This housing is one slice of a pneumatic valve terminal and stacks with identical slices at 38 mm pitch. Measure x from the port end, y from the near joining face, z from the feet. Two valves sit on top at y 9.5 and 28.5: port 1 at x 50, ports 3-2-1-4-5 in 7 mm steps, pilot ports 20 mm either side of port 1, plug at x 100, y 12.75 and 31.75. Four 1/8-27 NPT ports open at x 0, z 21 and 44. M5 × 14 screws join slices 6.5 mm from the ends and 6 mm from top and bottom, and a seal fills a 2.4 mm deep recess at the near face. A 58.8 mm wide board carrier slides in, centred at x 105.5. A 35 mm rail lies below, centred at x 87. Any duct may hold 10 bar, 15 at test. Mass limit 420 g for the complete slice, with its seal, board and carrier fitted; 30,000 a year.

Ducts that bend, a low mass and 30,000 a year point to die-cast aluminium A380. The die opens across the width, so supply, exhaust, pilot and wiring galleries are cored from both faces with 1° draft. The outputs of each valve run in grooves in its own side, parted by a 5 mm web and closed by the seals.

A 5.2 mm bore from each port crosses the front exhaust inside a 9 mm high bridge, which leaves 1.9 mm of wall. Stays tie the exhaust walls against pressure.

The end pockets are 21.5 mm long, so a 19 mm long screw drops straight in. It passes a 5 mm flange and engages 9 mm of the next slice's thread. Three cast pins, 3.8 mm thick and 4.2 mm proud, locate the neighbour. The top and joining faces are milled; valve ovals, bores and threads are cut afterwards.

The part in build123d (millimetres):

```python
"""Body."""

from math import copysign, radians, tan
from build123d import *

LENGTH, HEIGHT, VALVE_PITCH = 142, 65, 19
WIDTH = 2 * VALVE_PITCH
MID_Y, MID_Z = WIDTH / 2, HEIGHT / 2
VALVE_YS = [MID_Y - VALVE_PITCH / 2, MID_Y + VALVE_PITCH / 2]
WALL, DRAFT, STOCK, RECESS, DRILL_POINT = 3, 1, 0.5, 2.4, 140
FRONT, BACK = -STOCK, WIDTH + STOCK
AIR_PARTING, TUNNEL_PARTING = (RECESS + BACK) / 2, 10
BELLY, RAIL_Z, RAIL_X, RAIL_W = 1.5, 4, 68.7, 35.6  # recess for a 35 mm rail, EN 60715
UNDERSIDE = [(0, 0), (4.5, 0), (5.5, BELLY), (RAIL_X, BELLY), (RAIL_X + 0.5, RAIL_Z), (RAIL_X + RAIL_W + 0.5, RAIL_Z),
             (RAIL_X + RAIL_W + 1, BELLY), (110, BELLY), (112, RAIL_Z), (130.5, RAIL_Z), (131, BELLY), (135.5, BELLY), (137.5, 0), (LENGTH, 0)]
SOLE, SOLE_Y = [(0, 0), (13, 0), (14, RAIL_Z), (0, RAIL_Z)], 7  # the feet widen under the screw pockets
VALVE_X, OVAL, PILOT_SLOT = 50, (6.5, 3.5), (8, 2)
OVALS = [(-14, 2, 14.8), (-7, -2, 8.5), (0, 0, 14.8), (7, -2, 8.5), (14, 2, 14.8)]  # ports 3, 2, 1, 4, 5: x, y, depth
PILOT_SLOTS = [(-20, 2, 6), (20, 2, 9)]  # ports 12, 14
VALVE_SCREWS = [(0, -6.25), (0, 6.25)]
CODING_AT, CODING_D, CODING_DEPTH = (17, -6.25), 3.2, 4
THROAT_D, THROAT_DEPTH = 3.4, 16.5  # three overlapping flat-bottomed throats carry port 5 down beside its gallery
THROATS = [(OVALS[-1][0], OVALS[-1][1] + end * (OVAL[0] - OVAL[1]) / 2) for end in (-1, 1, 0)]
PLUG_AT, PLUG_D, KEY_D, KEY_AT, KEY_ANGLE = (50, 3.25), 9, 3, 5.2, 225
LABEL_HOLE = [(12, 3.7), (15, 3.7), (15, 8), (13.3, 8), (12, 6.5)]  # y from the middle
LABEL_DEPTH = 2.5
M3, M5, M5_BLIND = (3, 0.5, 2.5, 6.8, 7.8), (5, 0.8, 4.2, 13, 14), (5, 0.8, 4.2, 10, 15.5)
NPT, NPT_TAPER = (10.2, 0.941, 8.73, 9.3, 15.5), 1 / 16  # 1/8-27 NPT, ASME B1.20.1; the diameter is that at the mouth, the drill 11/32 inch
SCREW_BOSS, SCREW_BOSS_Y = (4.7, 18), 1.3  # backs the nearest valve screw, behind the seal plate
COUNTERSINK = 0.15
PORT_ZS = [MID_Z - 11.5, MID_Z + 11.5]
PORTS = [(y, z) for y in VALVE_YS for z in PORT_ZS]
PLATE_HOLES = [(MID_Y, MID_Z - 16), (MID_Y, MID_Z + 16)]
FIELD, FIELD_PITCH, FIELD_DEPTH, PRY_NOTCH = (3.5, 4.5), 16, 0.3, (4, 5)
BRIDGE_D = 9  # thinned so that it freezes sooner
BORE_D, BORE_DEPTH = 5.2, 37.5
CORNER_X, CORNER_Z, CLEARANCE_D, FLANGE = 6.5, 6, 5.8, 5
CORNERS = [(x, z) for x in (CORNER_X, LENGTH - CORNER_X) for z in (CORNER_Z, HEIGHT - CORNER_Z)]
POCKET = [(FRONT, 1.8, 4.8, 2.6, 1.5), (11, 2.6, 4.9, 4.5, 2.3), (11.5, 11.8, 4.9, 4.6, 4.3)]  # y, depth, half mouth, half floor, radius
PINS = [(9.5, MID_Z), (133.5, MID_Z), (124, 58.5)]
PIN_D, PIN_LENGTH, PIN_CHAMFER, COLLAR_D, COLLAR_Y, POST_AT, POST_D = 3.8, 4.2, 0.6, 5, 0.25, (124.3, 11), 5.2
POST_WEB, POST_WEB_AT = (9, 7), (127.3, 9)
NEST_R, NESTS = 2.1, [(5.8, 7), (-8, -11)]  # the rear pins of the next slice nest in opposite corners of two pockets
SLIT_AT, SLIT_W, SLIT_END = (130.5, 34.2), 3, 8
CORING_H, WAIST = (4.5, 5.2), 0.75  # the pocket between the ports; two ribs in it take the front pin of the next slice
CORING = [(-7, CORING_H[0]), (-WAIST, CORING_H[0]), (-WAIST, NEST_R), (WAIST, NEST_R), (WAIST, CORING_H[1]), (6.2, CORING_H[1])]
SAVERS = [((4.4, 4.6), 2, (13.7, 11.2)), ((5, 4.1), 1.8, (75.5, 61.7))]  # size, radius, place: they core two heavy corners
TOP_POCKET, TOP_POCKET_DEPTH = [(69.2, 59.5), (78, 59.5), (80.8, 63.9), (69.2, 63.9)], 5.5
BEND_R = 2.5
X_PORT, X_FRONT, X_NECK, X_BOWL, X_MID, X_STEP, X_TUNNEL, X_PILOT, X_SUMP, X_REAR = 17, 34.2, 37.3, 56, 63, 66.3, 73, 92.5, 106.7, 138.7
Z_LOW, Z_RAIL, Z_SWEEP, Z_BOWL, Z_SUMP, Z_ARCH, Z_ROOF, Z_PILOT, Z_TOP = 3.1, 5.7, 13, 20, 23.3, 46.3, 52, 58.3, 62.3
X_TAB = (46.3, 53.7)
NOSE = [(8.8, Z_ARCH), (8.8, 51.7), (12.7, 55.2), (12.7, Z_TOP, 3.5)]
ARCH = [(X_PORT, Z_ARCH), (21.5, 53.5, 9), (X_NECK, 55.5)]
JOG = [(X_NECK, 47.5), (X_FRONT, 45.5)]
SHOULDER = [(X_TAB[0], Z_ROOF), (44.5, 50), (44.5, 42.5), (38.5, 36.5), (X_FRONT, 36.5)]
BOWL = [(X_FRONT, 26), (38.3, 26), (44.3, Z_BOWL, 5), (X_BOWL, Z_BOWL, 6), (X_BOWL, 50), (X_TAB[1], Z_ROOF)]
SWEEP = [(X_MID, 20, 9), (56, Z_SWEEP, 9), (X_FRONT, Z_SWEEP)]
SPUR = (X_STEP, 14.5)
SUMP = [(X_TUNNEL, Z_ROOF), (X_TUNNEL, 28.5, 4), (78, Z_SUMP, 4), (X_SUMP, Z_SUMP), (X_SUMP, Z_RAIL)]
RAMP = [(81, Z_PILOT), (83.5, Z_TOP)]
PILOT_END = [(X_PILOT, Z_TOP), (X_PILOT, Z_ROOF)]
SUPPLY_1 = [*SHOULDER, *BOWL]
EXHAUST_3 = [(X_PORT, Z_LOW), *ARCH, *JOG, *SWEEP[:0:-1], (62, 19), SPUR, (X_STEP, Z_LOW)]
EXHAUST_5 = [(X_MID, Z_ROOF), *SUMP, (X_STEP, Z_RAIL), SPUR, (X_MID, 18)]
SET_BACK, COVER_INSET, LEDGE, LAND_W, GROOVE_R, GROOVE_CORNER, Z_GROOVE = 1, 1, 0.6, 2.2, 0.8, 2.8, 60.2
GROOVE_2 = [(X_NECK + SET_BACK, 48), (X_NECK + SET_BACK, Z_GROOVE), (X_TAB[0], Z_GROOVE), *SHOULDER, JOG[1]]
GROOVE_4 = [*SWEEP, *BOWL, (X_TAB[1], Z_GROOVE), (X_MID - SET_BACK, Z_GROOVE), (X_MID - SET_BACK, 49), (X_MID, 45.5)]
DUCT_12 = [(10, 50.8), *NOSE[2:], (33.7, Z_TOP), (33.7, 55.1), (21.5, 53.5, 4), (18.7, 50.8)]
DUCT_14 = [(X_STEP, Z_ROOF), (X_STEP, Z_PILOT), *RAMP, *PILOT_END]
RISE = (WALL - LAND_W) / 2  # galleries 1 and 5 reach further up, so that their ovals always break through
DUCT_1 = [(X_TAB[0], Z_ROOF + RISE), *SUPPLY_1[1:-1], (X_TAB[1], Z_ROOF + RISE)]
DUCT_5 = [(X_MID, 44), (X_MID - RISE, 47), (X_MID - RISE, Z_ROOF + RISE, 2.2), (X_TUNNEL, Z_ROOF + RISE), *EXHAUST_5[2:]]
WEB = 5  # between the grooves of the two valves
STAY_L, STAYS = 16, [((WALL, 10), (42, 8)), ((WALL, 18), (87, 14.5)), ((10, WALL), (68, 30))]  # tie the exhaust walls against pressure
TUNNEL = [(74.5, 29, 2.5), (78.7, 24.8, 2.5), (108.2, 24.8, 4), (108.2, 7.7), (128.2, 7.7), (128.2, 14.1, 5), (137.2, 14.1), (137.2, 28),
          (130.5, 28), (130.5, 38.5), (133.6, 40), (133.6, 47), (137.2, 47), (137.2, 51), (128, 51), (124.5, 54.7), (120.3, 54.7, 2.5), (120.3, 60.5),
          (94, 60.5), (94, 50.5, 4), (77.4, 50.5), (77.4, 38.5), (74.5, 38.5)]
PLATE_PLAY = 0.25
BEAD_W = 1.4
LIP = 0.9
EDGE = BEAD_W / 2 + LIP
PLATE_TOP, NOTCH_Z = 63.8, 57.4
PLATE = [(1.6, 13), (12.7, 13, 6.5), (12.7, BELLY, 1.5), (RAIL_X, BELLY), (RAIL_X + 0.5, RAIL_Z), (130.9, RAIL_Z), (130.9, 11.4, 5),
         (X_REAR + EDGE, 11.4, 3), (X_REAR + EDGE, 54.2, 3.5), (130.2, 54.2, 5), (130.2, PLATE_TOP, 4), (80.5, PLATE_TOP), (78, Z_PILOT + EDGE, 2),
         (X_MID + EDGE, Z_PILOT + EDGE), (X_MID + EDGE, PLATE_TOP), (X_TAB[1] - EDGE, PLATE_TOP), (X_TAB[1] - EDGE, NOTCH_Z), (X_TAB[0] + EDGE, NOTCH_Z),
         (X_TAB[0] + EDGE, PLATE_TOP), (11.1, PLATE_TOP, 4.5), (11.1, 56, 2.5), (7, 53, 1.5), (7, 51.5), (1.6, 51.5)]
LINK_X = 105.5
LINK_Z = 46.5
LINK_FRONT = -2.5
LINK_DEPTH = 10
BOARD_Y = LINK_FRONT + LINK_DEPTH
BOARD_T = 1.6
EARTH_AT = (23.5, 4)
EARTH_Z = 51.2
EARTH_LAND = (6.5, 5)
EARTH_LAND_DEPTH = 14.5
EARTH_LAND_AT = (LINK_X + EARTH_AT[0], EARTH_Z - EARTH_LAND[1] / 2)
TRAY_W = 58.8
TRAY_T = 2.5
STANDOFF = 2.4
CATCH_Y = 17.5
FLOAT = 0.2  # each way, so that the board's plugs can line up
GUIDE_W, RELIEF_W, GUIDE_H = TRAY_W + 2 * FLOAT, 61.9, 3  # where the two cores meet
GUIDE_Z = LINK_Z - BOARD_T / 2 - STANDOFF - TRAY_T + GUIDE_H / 2


def side(y):
    """Sketch plane (x, z) across the body."""
    return Plane.XZ.offset(-y)


def on_valves(*places):
    """Places of one valve face, on both faces."""
    return [(VALVE_X + p[0], y + p[1]) for y in VALVE_YS for p in places]


def outline(corners, inset=0, radius=BEND_R):
    """A polygon with round corners, set in from its lines."""
    with BuildSketch() as sketch:
        with BuildLine():
            FilletPolyline([c[:2] for c in corners], radius=[(*c, radius)[2] for c in corners], close=True)
        make_face()
        if inset:
            offset(amount=-inset)
    return sketch.sketch


def rounded(size, radius, at):
    with BuildSketch() as sketch, Locations(at):
        RectangleRounded(*size, radius)
    return sketch.sketch


def drafted(shape, start, end, angle=DRAFT, tip=0):
    """An outline (x, z) drawn across the body; it narrows from y = start to y = end."""
    with BuildPart() as prism:
        extrude(side(start) * shape, end - start, dir=(0, 1, 0))
        draft(prism.faces().filter_by(Plane.XZ, reverse=True), Plane((0, start, 0), z_dir=(0, end - start, 0)), angle)
        if tip:
            fillet(prism.edges().group_by(Axis.Y)[-1 if end > start else 0], tip)
    return prism.part


def make_bridge():
    """Carries a row of ports across the front exhaust gallery."""
    r = BRIDGE_D / 2
    half = [(VALVE_YS[0] - r, r, r - 0.5), (AIR_PARTING, r + 0.2, 5), (VALVE_YS[1] + r, r, r - 0.5)]
    with BuildPart() as bridge:
        extrude(Plane.YZ * outline(half + [(y, -z, c) for y, z, c in half[::-1]]), BORE_DEPTH)
    return bridge.part


def make_ducts(face_y):
    """The rooms that are cored from the side at face_y."""
    way = 1 if face_y < MID_Y else -1
    guide_end, flare = (BOARD_Y + FLOAT, 2 * DRAFT) if way > 0 else (BOARD_Y + CATCH_Y - FLOAT, DRAFT / 2)
    with BuildPart() as ducts:
        add(drafted(rounded((RELIEF_W, GUIDE_H), 0.4, (LINK_X, GUIDE_Z)), TUNNEL_PARTING, face_y, -flare))
        split(bisect_by=side(guide_end), keep=Keep.TOP if way > 0 else Keep.BOTTOM)
        add(drafted(rounded((GUIDE_W, GUIDE_H), FLOAT, (LINK_X, GUIDE_Z)), TUNNEL_PARTING, face_y, -flare))
        add(drafted(outline(TUNNEL, radius=1.2), face_y, TUNNEL_PARTING))
        add([drafted(outline(duct, WALL / 2), face_y, AIR_PARTING) for duct in (DUCT_1, EXHAUST_3, DUCT_5)])
        with Locations([(0, 0, z) for z in PORT_ZS]):
            add(make_bridge(), mode=Mode.SUBTRACT)
        add([drafted(rounded(size, 1.2, at), AIR_PARTING, AIR_PARTING - way * STAY_L / 2, tip=GROOVE_R) for size, at in STAYS], mode=Mode.SUBTRACT)
        add([drafted(outline(duct, WALL / 2), face_y, AIR_PARTING) for duct in (DUCT_12, DUCT_14)])
        add([drafted(outline(groove, COVER_INSET + LEDGE, GROOVE_CORNER), face_y, AIR_PARTING - way * WEB / 2, tip=GROOVE_R) for groove in (GROOVE_2, GROOVE_4)])
        add([drafted(rounded(*saver), face_y, AIR_PARTING) for saver in SAVERS])
    return ducts.part


def make_pin_sockets():
    """Take the pins of the next slice and core the heavy places."""
    with BuildPart() as sockets:
        add(drafted(Pos(*PINS[0]) * outline(CORING + [(x, -z) for x, z in CORING[::-1]], radius=0.65), BACK, RECESS + WALL))
        for (x, z), (w, h) in zip(PINS[1:], NESTS):
            centre = (x + w / 2 - copysign(NEST_R, w), z + h / 2 - copysign(NEST_R, h))
            add(drafted(rounded((abs(w), abs(h)), NEST_R, centre), BACK, SLIT_END))
        add(drafted(rounded((2 * SLIT_W, SLIT_W), 0.8, SLIT_AT), BACK, SLIT_END))
    return sockets.part


def make_end_pockets():
    """Room for the four joining screws, on square seats, and for a ball-ended key, and two sunk fields between the ports."""
    planes = [side(row[0]) for row in POCKET] + [side(WIDTH - FLANGE)]
    with BuildPart() as pockets:
        for plane, (_, depth, mouth, floor, r) in zip(planes, POCKET + POCKET[-1:]):
            with BuildSketch(plane) as section:
                with Locations((0, CORNER_Z)):
                    Polygon((-1, -mouth), (depth, -floor), (depth, floor), (-1, mouth), align=None)
                fillet(section.vertices().group_by(Axis.X)[-1], r)
        loft(ruled=True)
        mirror(about=Plane.XY.offset(MID_Z))
        mirror(about=Plane.YZ.offset(LENGTH / 2))
        with BuildSketch(Plane.YZ), Locations((MID_Y, MID_Z)), GridLocations(0, FIELD_PITCH, 1, 2):
            RectangleRounded(*FIELD, 0.4)
        extrude(amount=FIELD_DEPTH)
    return pockets.part


def make_top_holes():
    """The keyed plug holes and the holes for a label clip."""
    top = Plane.XY.offset(HEIGHT + STOCK)
    with BuildPart() as holes:
        with BuildSketch(top), Locations((0, MID_Y)):
            add(outline(LABEL_HOLE, radius=0.5))
        extrude(amount=-LABEL_DEPTH - STOCK, taper=3 * DRAFT)
        mirror(about=side(MID_Y))
        with BuildSketch(top), Locations(on_valves(PLUG_AT)):
            Circle(PLUG_D / 2)
            with PolarLocations(KEY_AT, 1, KEY_ANGLE):
                Circle(KEY_D / 2, mode=Mode.SUBTRACT)
        extrude(amount=-2 * WALL, taper=2 * DRAFT)
    return holes.part


def make_recess():
    """The seal plate's seat: open at the bottom, with a notch to prise the plate out."""
    with BuildPart() as recess:
        add(drafted(outline([*PLATE[:2], (PLATE[2][0], -2), (PLATE[5][0], -2), *PLATE[6:]], -PLATE_PLAY, 0.5), FRONT, RECESS))
        add(drafted(rounded(PRY_NOTCH, 0.3, (0, MID_Z)), FRONT, RECESS))
        add(drafted(outline(TOP_POCKET, radius=0.5), FRONT, TOP_POCKET_DEPTH))
        add(drafted(rounded(SCREW_BOSS, 1.5, (VALVE_X, HEIGHT)), RECESS, SCREW_BOSS_Y), mode=Mode.SUBTRACT)
    return recess.part


def make_pin(d, length, taper):
    shank = length - PIN_CHAMFER
    r = d / 2 - shank * tan(radians(taper))
    with BuildPart() as pin:
        with BuildSketch(Plane.XZ):
            Polygon((0, 0), (d / 2, 0), (r, shank), (r - PIN_CHAMFER, length), (0, length), align=None)
        revolve()
    return pin.part


def make_pins():
    """Three locating pins on collars that hold the seal plate, and the post on its web, which stands free in the next slice's tunnel."""
    with BuildPart() as pins:
        with BuildSketch(side(RECESS)), Locations(PINS):
            Circle(COLLAR_D / 2)
        extrude(amount=RECESS - COLLAR_Y)
        chamfer(pins.edges().group_by(Axis.Y)[0], 0.4)
        for places, y, d, taper in ((PINS, COLLAR_Y, PIN_D, 1.5 * DRAFT), ([POST_AT], TUNNEL_PARTING, POST_D, 3 * DRAFT)):
            with Locations(side(y)), Locations(places):
                add(make_pin(d, y + PIN_LENGTH, taper))
        add(drafted(rounded(POST_WEB, 1.5, POST_WEB_AT), TUNNEL_PARTING, TUNNEL_PARTING - WALL, 2 * DRAFT))
    return pins.part


def make_envelope():
    """The outside of the casting, with stock on the top and both sides."""
    with BuildPart() as envelope:
        with BuildSketch(side(BACK)):
            Polygon(*SOLE, align=None)
        extrude(amount=BACK - SOLE_Y)
        mirror(about=Plane.YZ.offset(LENGTH / 2))
        with BuildSketch(side(BACK)):
            Polygon(*UNDERSIDE, (LENGTH, HEIGHT + STOCK), (0, HEIGHT + STOCK), align=None)
        extrude(amount=BACK - FRONT)
    return envelope.part


def drill_tip(d):
    return d / 2 / tan(radians(DRILL_POINT / 2))


def make_drilling(d, depth):
    with BuildPart() as drilling:
        with BuildSketch(Plane.XZ):
            Polygon((0, 0), (0, -depth - drill_tip(d)), (d / 2, -depth), (d / 2, 0), align=None)
        revolve()
    return drilling.part


def make_tapping(thread, taper):
    """A drilled, countersunk and tapped hole; the taper is on the diameter."""
    d, _, core, deep, drilled = thread
    with BuildPart() as tapping:
        with BuildSketch(Plane.XZ):
            Polygon((0, 0), (0, -deep), ((d - taper * deep) / 2, -deep), (d / 2, -COUNTERSINK), (d / 2 + COUNTERSINK, 0), align=None)
        revolve()
        add(make_drilling(core, drilled))
    return tapping.part


def make_machining():
    """All that is milled, drilled and tapped."""
    top, port_end = Plane.XY.offset(HEIGHT), Plane.ZY
    ports, plate_holes = [p[::-1] for p in PORTS], [p[::-1] for p in PLATE_HOLES]
    with BuildPart() as cuts:
        for size, openings in ((OVAL, OVALS), (PILOT_SLOT, PILOT_SLOTS)):
            for opening in openings:
                with BuildSketch(top), Locations(on_valves(opening)):
                    SlotOverall(*size, rotation=90)
                extrude(amount=-opening[2])
        with BuildSketch(top), Locations(on_valves(*THROATS)):
            Circle(THROAT_D / 2)
        extrude(amount=-THROAT_DEPTH)
        with BuildSketch(side(WIDTH)), Locations(CORNERS):
            Circle(CLEARANCE_D / 2)
        extrude(amount=FLANGE + 1)
        with BuildSketch(side(RECESS)), Locations(EARTH_LAND_AT):
            SlotOverall(*EARTH_LAND)
        extrude(amount=RECESS - EARTH_LAND_DEPTH)
        for plane, places, d, depth in ((top, on_valves(CODING_AT), CODING_D, CODING_DEPTH), (port_end, ports, BORE_D, BORE_DEPTH)):
            with Locations(plane), Locations(places):
                add(make_drilling(d, depth))
        for plane, places, thread, taper in ((top, on_valves(*VALVE_SCREWS), M3, 0), (side(0), CORNERS, M5, 0),
                                             (port_end, plate_holes, M5_BLIND, 0), (port_end, ports, NPT, NPT_TAPER)):
            with Locations(plane), Locations(places):
                add(make_tapping(thread, taper))
    return cuts.part


with BuildPart() as body:
    add(make_envelope())
    split(bisect_by=Plane.XY.offset(HEIGHT), keep=Keep.BOTTOM)
    split(bisect_by=side(WIDTH))
    split(bisect_by=side(0), keep=Keep.BOTTOM)
    for room in (make_end_pockets(), make_top_holes(), make_recess(), make_pin_sockets(), make_ducts(RECESS), make_ducts(BACK), make_machining()):
        add(room, mode=Mode.SUBTRACT)
    add(make_pins())

result = body.part
```
